- Passes a lock nut's clamping force to the inner rings of a ball screw's thrust bearings.
- Shaft: 8 mm, threaded M8 x 1 further up.
- Below: the upper bearing's inner ring, 12.5 mm outside. The outer ring and its shield must stay free.
- Around it: a fixed housing bore of 18.5 mm, whose rim is 9 mm above the bearing.
- Above: the lock nut, 14 mm across flats and 6.5 high. A coupling starts 16.5 mm above the bearing. A spanner must reach the nut.
- Working load 1,080 N, besides the nut's preload; turns at up to 3,000 rpm.
- 60 a year.

A 14 mm nut down in an 18.5 mm bore cannot be held with a spanner. The spacer is therefore 9 mm long, which lifts the nut just to the rim. The nut then ends at 15.5 mm, 1 mm short of the coupling.

Outside it measures 12 mm, a little less than the inner ring, so it presses on that ring alone and turns with 3.25 mm of air around it. The 8.03 mm bore slides over the shaft without letting the sleeve sit noticeably off centre.

The smallest section is at the chamfered ends: π/4 x (11.4² - 8.03²) = 51 mm². The working load puts 21 MPa on it, which leaves plenty for the preload. C45 keeps its faces flat under repeated tightening.

It is turned from bar. Bore and one face come from the same clamping, and the other face is then finished parallel to the first within 0.01 mm, because either face out of square would bend the shaft. The outer edges have 0.3 mm chamfers.

CAD program (CadQuery, mm):

```python
"""Bearing spacer."""

import cadquery as cq

SLIP = 0.03
THRUST_BEARING = (8, 22, 7)
SPACER_D, SPACER_L, SPACER_CHAMFER, SPACER_BORE = 12, 9, 0.3, THRUST_BEARING[0] + SLIP

result = (
    cq.Workplane("XY")
    .circle(SPACER_D / 2)
    .extrude(SPACER_L)
    .edges("%CIRCLE")
    .chamfer(SPACER_CHAMFER)
    .faces(">Z")
    .workplane(origin=(0, 0, SPACER_L))
    .hole(SPACER_BORE)
)
```
